Design the toothed disc that drives the front belt of a bomb disposal robot. It sits between two rubber-tyred rims, 178 mm across and 20 mm apart, on a hub spigot of 79.94 mm. The hub has five M8 threads on a 100 mm circle.

The belt runs on the tyres. Its inside has lugs at 40 mm pitch, 16 mm wide and 16 mm high, tapering from 18 mm at the foot to 9 mm at the top. Fifteen lugs would fill the full circle. Seen from the robot's right, the belt is laid with a lug 6.8° anticlockwise of a screw.

Belt pull reaches 5.3 kN, in mud and grit. Both sides of the robot take the same disc: 20 a year.

Fifteen gaps, 24° apart, take the lugs. Mud gets in, so I leave room: 1.5 mm under each seated lug and about 4.4 to 4.9 mm at each flank. A gap 11 mm across its floor, with 1.4 to 1.9 mm at each flank, is enough for a seated lug but too little for one on its way in or out: 30 mm before the straight belt meets the wheel, the far corner of the lug's top overlaps the tooth by 2.2 mm and scrapes. So each gap is 3 mm wider at each flank, 17 mm across its floor, and the corner passes with 0.8 mm to spare. That holds while the tyres grip. Where mud lets the belt slip back under pull, the lug on its way in is the first to bear on the tooth, with that same corner, so that is where to look for wear. The disc's rim stands at 88 mm radius, 1 mm below the tyres, so the belt rests on rubber and not on the teeth.

A disc 20 mm thick fills the space between the rims and covers the lug's 16 mm.

Between two gaps the tooth is 13.1 mm wide at its root. If one tooth took the whole 5.3 kN, 10 mm above the root, it would see 53 Nm on 570 mm³, or 93 MPa. Aluminium 6061-T6 yields at about 240 MPa, so it bears that easily and saves weight over steel.

The laser cuts the outline. The 80 mm bore is machined afterwards, because it centres the disc, and five 9 mm holes pass the screws. The gaps stand 6.8° round from these holes, as the belt is laid.

The part in build123d (millimetres):

```python
"""Inner front disc."""

import math
from build123d import *

FRONT_TILT = 30
EDGE = 0.5  # lead-in chamfer
CLEAR = {3: 3.4, 4: 4.5, 5: 5.5, 6: 6.6, 8: 9, 10: 11}  # ISO 273 clearance holes
BELT_T = 15
CORD = 6.5
CLEAT_H = 14
LUG_H = 16
LUG_FOOT = 18
LUG_TOP = 9
TRACK_LUGS = 75
FRONT_LUGS = 31
WHEEL_R = 89
WHEEL_W = 70
RIM_W = 25
WHEEL_Z = WHEEL_R + BELT_T + CLEAT_H
DISC_T = WHEEL_W - 2 * RIM_W
HUB_D = 80
RIM_CIRCLE = 100
RIM_SCREWS = 5
REAR_WHEEL, FRONT_WHEEL = (-540, WHEEL_Z), (360, WHEEL_Z)
SPROCKET = (-795, 290)
SPROCKET_R = 76
FRONT_TEETH = 15
REAR_ROLLER, FRONT_ROLLER, ROLLER_R = (-540, 324), (137, 339), 60
FRONT_L = 365


def polar(radius, angle, about=(0, 0)):
    return about[0] + radius * math.cos(math.radians(angle)), about[1] + radius * math.sin(math.radians(angle))


def circle_of(d, count, start=0, about=(0, 0)):
    return [polar(d / 2, start + 360 * k / count, about) for k in range(count)]


def bearing_of(a, b):
    return math.degrees(math.atan2(b[1] - a[1], b[0] - a[0]))


def level(z):
    return Pos(0, 0, z)


def outline(points, radius=0):
    area = sum(a[0] * b[1] - a[1] * b[0] for a, b in zip(points, [*points[1:], points[0]]))
    with BuildSketch() as sketch:
        Polygon(*(points if area > 0 else points[::-1]), align=None)
        if radius:
            fillet(sketch.vertices(), radius)
    return sketch.sketch


def wraps(wheels):
    """For a band that runs anticlockwise round wheels of (centre, radius): the angle at which it meets each, and how far it wraps it."""
    leaves = [bearing_of(a, b) - math.degrees(math.acos((ra - rb) / math.dist(a, b))) for (a, ra), (b, rb) in zip(wheels, [*wheels[1:], wheels[0]])]
    return [(meets, (goes - meets) % 360) for meets, goes in zip([leaves[-1], *leaves], leaves)]


def stations(wheels, count, cord=0):
    """Evenly pitched places on such a band, as (point, outward angle); the pitch is measured at its cord."""
    legs, turns = [], wraps(wheels)
    for (centre, r), (meets, wrap), (ahead, ahead_r) in zip(wheels, turns, [*wheels[1:], wheels[0]]):
        legs.append((math.radians(wrap) * (r + cord), centre, r, meets, wrap))
        legs.append((math.dist(polar(r, meets + wrap, centre), polar(ahead_r, meets + wrap, ahead)), centre, r, meets + wrap, 0))
    places, pitch, run = [], sum(leg[0] for leg in legs) / count, 0
    for length, centre, r, angle, wrap in legs:
        while run < length and len(places) < count:
            outward = angle + wrap * run / length
            places.append((polar(0 if wrap else run, outward + 90, polar(r, outward, centre)), outward))
            run += pitch
        run -= length
    return places


def sink(face, points, profile):
    """Holes of the (radius, depth) profile, down from a face whose z points out of the metal."""
    with BuildPart(mode=Mode.PRIVATE) as cutter:
        revolve(Plane.XZ * outline([(0, 0), *[(r, -depth) for r, depth in profile]]), Axis.Z)
    add([face * Pos(*point) * cutter.part for point in points], mode=Mode.SUBTRACT)


def holes(face, points, d, depth):
    sink(face, points, [(d / 2, 0), (d / 2, depth), (0, depth)])


def seats(face, points, d, depth):
    """Bored or reamed holes with a lead-in."""
    sink(face, points, [(d / 2 + EDGE, 0), (d / 2, EDGE), (d / 2, depth), (0, depth)])


TRACK_WHEELS = [(SPROCKET, SPROCKET_R), (REAR_WHEEL, WHEEL_R), (FRONT_WHEEL, WHEEL_R), (FRONT_ROLLER, ROLLER_R), (REAR_ROLLER, ROLLER_R)]
FRONT_WHEELS = [((0, 0), WHEEL_R), ((FRONT_L, 0), ROLLER_R)]


def lug_angle(wheels, count, index):
    """Where the lug stands that is nearest the middle of a wheel's wrap."""
    meets, wrap = wraps(wheels)[index]
    middle = polar(wheels[index][1], meets + wrap / 2, wheels[index][0])
    return min(stations(wheels, count, CORD), key=lambda place: math.dist(place[0], middle))[1]


radius = WHEEL_R
teeth = FRONT_TEETH
phase = FRONT_TILT + lug_angle(FRONT_WHEELS, FRONT_LUGS, 0) - lug_angle(TRACK_WHEELS, TRACK_LUGS, 2)

floor = radius - LUG_H - 1.5
with BuildPart() as disc:
    with BuildSketch():
        Circle(radius - 1)
        with PolarLocations(0, teeth, phase):
            # 3 mm of the room at each flank lets a lug roll in and out
            add(outline([(floor, -LUG_TOP / 2 - 4), (radius + 3, -LUG_FOOT / 2 - 5.5), (radius + 3, LUG_FOOT / 2 + 5.5), (floor, LUG_TOP / 2 + 4)], 2), mode=Mode.SUBTRACT)
    extrude(amount=DISC_T)
    seats(level(DISC_T), [(0, 0)], HUB_D, DISC_T)
    holes(level(DISC_T), circle_of(RIM_CIRCLE, RIM_SCREWS), CLEAR[8], DISC_T)

result = disc.part
```
